Operating lever for a square basin mixer; chromed, 2,000 needed each year. One finger lifts it for flow and swings it for temperature.

Reference point: centre of the mixer column's top, which is 38 × 40 mm (40 front to back, measured over a front and back that each bow out by 2.5 mm; the corners have a 2 mm radius) and which the lever should continue. The cartridge's stem is 8 mm square and ends 26.5 mm up. It tilts by 25 degrees about a cross pin 2 mm below the reference, front end rising, and turns 45 degrees each way. A round cap on the column, 32 mm across, has a dome of 17.3 mm radius centred on that pin. The lever must pass over it in every position without touching cap or column.

It has to be removable for service, with no fixing visible from the front. The tip may get a 150 N push. Wet and soapy hands are the rule.

A hollow shape with a finger plate, made 2,000 times a year, suits zinc die casting with a chrome finish.

The skirt continues the column, 2 mm above it, with walls of 1.6 to 2.6 mm after draft. The plate reaches 80 mm forward and is 5 mm thick. 150 N at its tip gives 150 × 60 / (38 × 5² / 6) = 57 MPa where it leaves the skirt, which zinc carries well.

Inside, a boss holds a socket for the stem, 8.15 mm square at its end and slightly wider at the mouth for draft. The boss stops 17.5 mm above the pin, so it stays outside the 17.3 mm dome at any tilt.

Lifting the front lowers the back. The rear lower corner is therefore cut away at 26 degrees, one more than the lift.

An M5 set screw from the rear grips the stem, and a wider 6 mm mouth takes a plug that hides it.

CAD program (FreeCAD, mm):

```python
"""Lever."""

import math

import FreeCAD as App
import Part
from FreeCAD import Vector

COLUMN_W = 38
COLUMN_D = 40
CROWN = 2.5
EDGE_R = 2
NOSE = 4
NOSE_R = 5
OUTER_DRAFT, INNER_DRAFT, DIE_R = 1, 1.5, 0.5  # on the die castings, twice as much on short walls
LEVER_Z, LEVER_TOP, PADDLE_T, PADDLE_REACH, LEVER_EASE, HEEL_Y = 2, 29, 5, 80, 1.5, 2
LIFT = 25
STEM = 8
STEM_TOP = 26.5
LEVER_WALL, LEVER_ROOF, BOSS_Z, BOSS_W, BOSS_Y, SOCKET, SOCKET_DRAFT = 2, 3.5, 15.5, 14, (-8, 10), STEM + 0.15, 0.6
GRUB_D, GRUB_Z, PLUG_D = 5, 20.5, 6


def slope(angle):
    """Sideways run per unit of height."""
    return math.tan(math.radians(angle))


def corner(x, tip, rise, r, inward):
    """Start, middle and end of the fillet between a crown and the flank at x."""
    crown_r = (x**2 + rise**2) / (2 * rise)
    crown_c = Vector(0, tip + inward * crown_r, 0)
    drop = math.sqrt((crown_r - r) ** 2 - (x - r) ** 2)
    centre = Vector(x - r, crown_c.y - inward * drop, 0)
    out = (centre - crown_c).normalize()
    middle = (out + Vector(1, 0, 0)).normalize()
    return centre + out * r, centre + middle * r, centre + Vector(r, 0, 0)


def crowned(reach=COLUMN_D / 2, grow=0.0):
    """The plan of column and lever: flat flanks, a crowned back, and a crowned front at y = -reach."""
    x, front, back = COLUMN_W / 2 + grow, -reach - grow, COLUMN_D / 2 + grow
    nose, nose_r = (NOSE, NOSE_R) if reach > COLUMN_D else (CROWN, EDGE_R)
    f1, f2, f3 = corner(x, front, nose, max(nose_r + grow, 1), 1)
    b1, b2, b3 = corner(x, back, CROWN, max(EDGE_R + grow, 1), -1)
    g1, g2, g3, c1, c2, c3 = [Vector(-p.x, p.y, 0) for p in (f1, f2, f3, b1, b2, b3)]
    curves = [
        Part.Arc(g1, Vector(0, front, 0), f1),
        Part.Arc(f1, f2, f3),
        Part.LineSegment(f3, b3),
        Part.Arc(b3, b2, b1),
        Part.Arc(b1, Vector(0, back, 0), c1),
        Part.Arc(c1, c2, c3),
        Part.LineSegment(c3, g3),
        Part.Arc(g3, g2, g1),
    ]
    return Part.Wire([c.toShape() for c in curves])


def drafted(z0, z1, reach, grow, draft):
    """The crowned plan from z0 to z1, narrowing by the draft."""
    start = crowned(reach, grow)
    end = crowned(reach, grow - abs(z1 - z0) * slope(draft))
    return Part.makeLoft([start.translated(Vector(0, 0, z0)), end.translated(Vector(0, 0, z1))], True, True)


def boss_plan(z, inset):
    """The rounded rectangle of the boss at height z."""
    r = EDGE_R - inset
    x = BOSS_W / 2 - EDGE_R
    y0, y1 = BOSS_Y[0] + EDGE_R, BOSS_Y[1] - EDGE_R
    centres = [(x, y1), (-x, y1), (-x, y0), (x, y0)]
    p = [
        (Vector(x, y1, z), Vector(1, 0, 0), Vector(0, 1, 0)),
        (Vector(-x, y1, z), Vector(0, 1, 0), Vector(-1, 0, 0)),
        (Vector(-x, y0, z), Vector(-1, 0, 0), Vector(0, -1, 0)),
        (Vector(x, y0, z), Vector(0, -1, 0), Vector(1, 0, 0)),
    ]
    edges = []
    for i in range(len(centres)):
        c, a, b = p[i]
        following, first, _ = p[(i + 1) % 4]
        edges.append(Part.Arc(c + a * r, c + (a + b).normalize() * r, c + b * r).toShape())
        edges.append(Part.LineSegment(c + b * r, following + first * r).toShape())
    return Part.Wire(edges)


def square(side, z):
    """A centred square at height z."""
    s = side / 2
    return Part.makePolygon([Vector(-s, -s, z), Vector(s, -s, z), Vector(s, s, z), Vector(-s, s, z), Vector(-s, -s, z)])


under, roof, half = LEVER_TOP - PADDLE_T, LEVER_TOP - LEVER_ROOF, COLUMN_D / 2

boss = Part.makeLoft([boss_plan(roof, 0), boss_plan(BOSS_Z, (roof - BOSS_Z) * slope(INNER_DRAFT))], True, True)

# seat for the cartridge's 8 mm square stem
mouth = SOCKET + 2 * (STEM_TOP - BOSS_Z) * slope(SOCKET_DRAFT)
socket = Part.makeLoft([square(SOCKET, STEM_TOP), square(mouth, BOSS_Z)], True, True)

# clearance under the heel when the lever is lifted
heel = Part.Face(Part.makePolygon([
    Vector(-COLUMN_W, HEEL_Y, LEVER_Z),
    Vector(-COLUMN_W, HEEL_Y + half, LEVER_Z),
    Vector(-COLUMN_W, HEEL_Y + half, LEVER_Z + half * slope(LIFT + 1)),
    Vector(-COLUMN_W, HEEL_Y, LEVER_Z),
])).extrude(Vector(2 * COLUMN_W, 0, 0))

back = Vector(0, half, GRUB_Z)
grub = Part.makeCylinder(GRUB_D / 2, half - STEM / 2 + 1, back, Vector(0, -1, 0))
plug = Part.makeCylinder(PLUG_D / 2, 2 * LEVER_WALL, back, Vector(0, -1, 0))


def edges_at(shape, z):
    """The edges that lie at height z."""
    return [e for e in shape.Edges if all(abs(v.Z - z) < 0.01 for v in e.Vertexes)]


lever = drafted(under, LEVER_TOP, PADDLE_REACH, 0, 2 * OUTER_DRAFT)
lever = lever.makeFillet(LEVER_EASE, edges_at(lever, LEVER_TOP))
lever = lever.fuse(drafted(under, LEVER_Z, half, 0, OUTER_DRAFT))
lever = lever.cut(drafted(LEVER_Z, roof, half, -LEVER_WALL, INNER_DRAFT))
lever = lever.fuse(boss)
lever = lever.makeFillet(DIE_R, edges_at(lever, roof))

result = lever.cut(socket).cut(heel).cut(grub).cut(plug)
Part.show(result)
```
